- Stiffens a short edge of a welding table, whose plate is 800 mm wide and 10 mm thick. One design serves front and rear; 300 a year.
- It lies under the plate and rests on three 30 mm square frame supports, at −385, 0 and 385 mm from the table's middle. An M8 screw comes down through the plate into each.
- At the front, two M8 bolts at −250 and 250 mm come up from below to hold the push bar's uprights.
- All five screws lie on one line, 15 mm in from the table's edge.
- Load: a 1 kN clamp or workpiece midway between two supports.
- Plate and rim carry welding current, so nothing may insulate them from each other.

Flat bar, 30 x 10 mm in S235, sawn to the table's 800 mm, matches the supports' width and needs no machining on its faces. It is stitch welded to the plate, so bar and plate bend together as a section 20 mm deep.

Midway between supports, 1 kN over 385 mm gives 96 N·m. On the 30 mm strip alone, 96,000 / (30 × 20² / 6) = 48 MPa. At the 250 mm hole the strip narrows to 21 mm, but the moment drops to 67.5 N·m, and the stress is again 48 MPa.

There are five 9 mm clearance holes. The rear bar doesn't need the two at ±250 mm, but drilling them in every bar keeps one part and one jig. The bar gets oil instead of paint, as the current passes through it.

CAD program (build123d, mm):

```python
"""End rim."""

from build123d import *

TABLE_W = 800
RIM_T = 10  # a rim of flat bar under the plate gives the 20 deep edge
TUBE = 30
POST_X = (TABLE_W - TUBE) / 2
TABLE_SCREW = 8
UPRIGHT_X = 250
LUG_SCREW = 5
CLEARANCE = {2.5: 2.9, 3: 3.4, 4: 4.5, 5: 5.5, 6: 6.6, 8: 9}
UP = (Align.CENTER, Align.CENTER, Align.MIN)
END_RIM_HOLES = (-POST_X, -UPRIGHT_X, 0, UPRIGHT_X, POST_X)
length = TABLE_W
holes = END_RIM_HOLES
earthed = False

with BuildPart() as rim:
    Box(length, TUBE, RIM_T, align=UP)
    with Locations([(x, 0) for x in holes]):
        Hole(CLEARANCE[TABLE_SCREW] / 2)
    if earthed:
        Hole(LUG_SCREW / 2)

result = rim.part
```
